- The foot by which a gear shifter's arm stands in a socket on a driving simulator.
- Socket: a vertical pocket 32 mm along the rig and 31 across, 65 mm deep. Datum: its lower end.
- Clamping: an M8 screw presses on the front face 33 mm above the datum. Two more press on the outer face at 13 and 52 mm.
- Above the socket it joins the underside of the arm, which is 30 mm wide and rises forward at 7°. On the stub's axis that underside is 71 mm above the datum.
- Load: 150 N forward on the gear knob, 0.54 m above the socket's middle, or 90 N sideways. The knob stands 216 mm farther out from the rig's middle than the stub's axis.
- It is taken out whenever the rig is moved.
- Make 5 a year.

Three screws press on the middle of flat walls, so local denting matters more here than bending. The stub is 30 x 30 mm square tube with a 4 mm wall, in S235. Bending is mild: 150 x 0.54 = 81 N m on 2,930 mm³, rounded corners allowed for, gives 28 MPa. The same push also twists the stub with 150 x 0.216 = 32 N m, which adds 6 MPa of shear.

The 30 mm section leaves 2 mm and 1 mm of play in the pocket, so it goes in freely and the screws then take the play out. It also matches the arm's width, which lets the weld run along both sides.

The lower end is cut square. The upper one is sawn at 7°, so that its front and rear walls meet the rising arm without a gap to fill. Along both sides the arm's rounded corners, of 4 mm radius, leave a groove up to 4 mm deep, which the weld must fill. The length on the axis is 71 mm, which leaves the arm just clear of the socket; if the clamps slip, the arm lands on the socket's top. Sawing is all that it needs before welding and coating.

The part in build123d (millimetres):

```python
"""Arm stub, drawn lying down: x runs up it from its lower end at x = 0, and y points forward on the rig."""

import math
from functools import cache
from build123d import *

WALL = 2
SOCKET_LOW = 135
STUB_WALL = 4
ARM_W = 30
ARM_Z = 221
ARM_RISE = 7


def sin(degrees):
    return math.sin(math.radians(degrees))


def cos(degrees):
    return math.cos(math.radians(degrees))


STUB_L = ARM_Z - ARM_W / 2 / cos(ARM_RISE) - SOCKET_LOW


def box_section(w, h, wall=WALL):
    with BuildSketch() as s:
        RectangleRounded(w, h, wall + 1)
        RectangleRounded(w - 2 * wall, h - 2 * wall, 1, mode=Mode.SUBTRACT)
    return s.sketch


def box_tube(w, h, start, end, holes=(), wall=WALL):
    """A tube along x, w wide and h high, with (x, diameter) holes through both walls."""
    with BuildPart() as p:
        extrude(Plane.YZ.offset(start) * box_section(w, h, wall), end - start)
        for x, d in holes:
            with Locations((x, 0, 0)):
                Cylinder(d / 2, 2 * h, mode=Mode.SUBTRACT)
    return p.part


def mitred(length, wall):
    """A length of square tube as wide as the arm, one end cut to the arm's rise."""
    with BuildPart() as p:
        add(box_tube(ARM_W, ARM_W, 0, length + ARM_W, wall=wall))
        split(bisect_by=Plane((length, 0, 0), z_dir=(cos(ARM_RISE), -sin(ARM_RISE), 0)), keep=Keep.BOTTOM)
    return p.part


@cache
def make_arm_stub():
    return mitred(STUB_L, STUB_WALL)


result = make_arm_stub()
```
